A stiff carrier is needed between a silicone suction face and the flat metal valve plate below it; it is replaced with the face. Datum: centre of the cover's own 42 x 30 mm field on the plate's top, Z towards the cups.
- Silicone is moulded and cured on it, up to Z 6, and must not tear off under 25 N. Silicone beads below seal round each valve and screw; they need 0.2 mm of squeeze, no more, and push back with 125 N.
- 59 valves: nine columns at 4.5 mm, seven rows at 4.1 mm, shifted ±0.5 mm in X by turns (outermost +0.5), less the four screw places. Each 1.5 mm ball must stop at Z 0 and let air past.
- M2 countersunk screws, 100 N each, at X -14 and 13, Y ±8.2; heads 3.6 mm, tops at Z 6.3, tips at Z -3.7.
- 1.5 mm dowels reach Z 4.4 at X -16.25 and 15.25, Y 1.6. Turned half round, it must not screw down.
- Neighbouring covers sit at 30 mm pitch in Y.
- 6,000 a year.

With 59 ball stops on one part and 6,000 parts a year, this is an injection moulding. PBT-GF30 is stiff and bears the silicone's cure. The outline and crown taper 1° each way from the parting line at Z 3.

Under each air hole a stud ends at Z 0 and stops the ball; a 0.5 mm slot through it lets air past. The 1.2 mm recess round the studs takes the silicone lining. A rim and four slotted feet reach the metal and limit the beads' squeeze. A 1 mm crown stiffens the cover against their 125 N.

Silicone fills 36 through holes of 1.4 mm and locks on, so the pull doesn't rest on the bond alone. Conical bosses lift the screw seats to head height, with 100 N / 5.3 mm² = 19 MPa under each head.

Two solid 2 mm blockers mirror the dowel holes. A reversed cover rests on the dowels at 4.4 mm, and its screws stop 0.7 mm short. At 29.8 mm wide, two covers lie side by side with 0.2 mm between them.

CAD program (build123d, mm):

```python
"""Ball cover."""

import math
from build123d import *

PAD_L = 42
PAD_W = 30
CORNER = 1.5  # upright corners of all layers
COLUMNS = 9
ROWS = 7
PITCH_X = 4.5
PITCH_Y = 4.1
STAGGER = 1  # between one row and the next
SCREW_COLUMN = 3  # the pad screws take the place of these cups, counted from the middle
SCREW_ROW = 2
SHEET_T = 3
CUP_HOLE = 1  # runs on through the cover
COLLAR_H = 0.4  # the silicone's raised ring round each screw head
HEAD_SINK = 0.1  # of a seated screw, below the top of its collar
HEAD_GRIP = 0.2  # the collar's hole is this much under the head, and seals on it
WEB_T = 0.7  # the silicone that runs through the keys and lines the cover's underside
COVER_T = 3
COVER_DRAFT = 1
COVER_PLAY = 0.2  # under the pad's size, so that two moulded covers lie side by side
COVER_RIM = 0.8
WEB_RECESS = 1.2  # in the underside
CROWN_H, CROWN_INSET = 1, 1  # a raised field inside the sheet stiffens the cover
KEY_D = 1.4  # holes between the cups, which the silicone fills
STOP_D, STOP_TIP_D = 2.2, 1.9  # the open ball rests on this stud
BYPASS_W = 0.5  # a slot through the stud lets the air past the resting ball
BOSS_D, BOSS_TOP_D = 5, 4.4  # seat of a screw head
FOOT_D, FOOT_BORE, FOOT_SLOT = 5, 3.4, 1.2  # ring under each boss, slotted to let the silicone in
BLOCKER_D = 2  # a pad that is turned half round stands on the dowels with these
DOWEL_PROUD = 4.4  # more than a pad screw reaches, so that a pad the wrong way round can't be screwed on
DOWEL_SLIP = 1.8  # the dowel's hole in the cover
DOWEL_ROOM = 0.3  # over its tip
LEAD_IN = 0.3  # at the mouths of holes
SCREW_CLEAR = 2.2
PAD_HEAD_D = 3.6  # ISO 7046 allows 3.5 to 3.8
PAD_HEAD_RIM = 0.3
CROWN_Z = COVER_T + CROWN_H
WEB_Z = WEB_RECESS - WEB_T
COLLAR_Z = COVER_T + SHEET_T + COLLAR_H
HEAD_Z = COLLAR_Z - HEAD_SINK  # top of a pad screw
HEAD_APEX_Z = HEAD_Z - PAD_HEAD_RIM - PAD_HEAD_D / 2  # point of the head's 90 degree cone
HEAD_HOLE_R = (PAD_HEAD_D - HEAD_GRIP) / 2
BOSS_Z = HEAD_APEX_Z + HEAD_HOLE_R
GRID = [(i, j) for j in range(-(ROWS // 2), ROWS // 2 + 1) for i in range(-(COLUMNS // 2), COLUMNS // 2 + 1)]
PLACES = {(i, j): (i * PITCH_X + (STAGGER if j % 2 else -STAGGER) / 2, j * PITCH_Y) for i, j in GRID}
PAD_SCREWS = [at for (i, j), at in PLACES.items() if (abs(i), abs(j)) == (SCREW_COLUMN, SCREW_ROW)]
CUPS = [at for at in PLACES.values() if at not in PAD_SCREWS]
GAP_Y = 1.6
DOWEL_COLUMN = 3.5
DOWELS = [(side * DOWEL_COLUMN * PITCH_X - STAGGER / 2, GAP_Y) for side in (-1, 1)]
BLOCKERS = [(x, -y) for x, y in DOWELS]
KEYS = [at for at in [((i + 0.5) * PITCH_X, (j + 0.5) * PITCH_Y) for i, j in GRID if (i + 1, j + 1) in GRID]
        if all(math.dist(at, other) > (BOSS_D + KEY_D) / 2 for other in PAD_SCREWS) and all(math.dist(at, other) > BLOCKER_D for other in DOWELS + BLOCKERS)]
UP = (Align.CENTER, Align.CENTER, Align.MIN)


def turned(profile):
    """A solid of revolution about Z from (radius, z) points."""
    with BuildPart() as solid:
        with BuildSketch(Plane.XZ) as section:
            Polygon(*profile, align=None)
        revolve(section.sketch, Axis.Z)
    return solid.part


def web_outline():
    with BuildSketch() as outline:
        RectangleRounded(PAD_L - COVER_PLAY - 2 * COVER_RIM, PAD_W - COVER_PLAY - 2 * COVER_RIM, CORNER - COVER_RIM)
    return outline.sketch


def pad_dowel_hole():
    """Through the web and the cover, with a lead-in, and a little way into the sheet."""
    mouth, top = (DOWEL_SLIP + LEAD_IN) / 2, DOWEL_PROUD + DOWEL_ROOM
    return turned([(0, 0), (mouth, 0), (mouth, WEB_RECESS), (DOWEL_SLIP / 2, WEB_RECESS + LEAD_IN), (DOWEL_SLIP / 2, top), (0, top)])


boss = turned([(0, CROWN_Z), (BOSS_D / 2, CROWN_Z), (BOSS_TOP_D / 2, BOSS_Z), (0, BOSS_Z)])
with BuildPart() as ball_stop:
    add(turned([(0, 0), (STOP_TIP_D / 2, 0), (STOP_D / 2, WEB_Z), (STOP_D / 2, WEB_RECESS), (0, WEB_RECESS)]))
    Box(STOP_D + BYPASS_W, BYPASS_W, WEB_RECESS, align=UP, mode=Mode.SUBTRACT)
with BuildPart() as cover:
    with BuildSketch(Plane.XY.offset(COVER_T)):
        RectangleRounded(PAD_L - COVER_PLAY, PAD_W - COVER_PLAY, CORNER)
    extrude(amount=-COVER_T, taper=COVER_DRAFT)
    with BuildSketch(Plane.XY.offset(COVER_T)):
        RectangleRounded(PAD_L - 2 * CROWN_INSET, PAD_W - 2 * CROWN_INSET, CORNER)
    extrude(amount=CROWN_H, taper=COVER_DRAFT)
    extrude(web_outline(), amount=WEB_RECESS, mode=Mode.SUBTRACT)
    with BuildSketch():
        with Locations(*PAD_SCREWS):
            Circle(FOOT_D / 2)
            Circle(FOOT_BORE / 2, mode=Mode.SUBTRACT)
            Rectangle(FOOT_D + FOOT_SLOT, FOOT_SLOT, mode=Mode.SUBTRACT)
        with Locations(*BLOCKERS):
            Circle(BLOCKER_D / 2)
    extrude(amount=WEB_RECESS)
    with Locations(*PAD_SCREWS):
        add(boss)
    with Locations(*[(x, y, BOSS_Z) for x, y in PAD_SCREWS]):
        CounterSinkHole(SCREW_CLEAR / 2, HEAD_HOLE_R, counter_sink_angle=90)
    with Locations(*CUPS):
        Cylinder(CUP_HOLE / 2, CROWN_Z, align=UP, mode=Mode.SUBTRACT)
        add(ball_stop.part)
    with Locations(*KEYS):
        Cylinder(KEY_D / 2, CROWN_Z, align=UP, mode=Mode.SUBTRACT)
    with Locations(*DOWELS):
        add(pad_dowel_hole(), mode=Mode.SUBTRACT)

result = cover.part
```
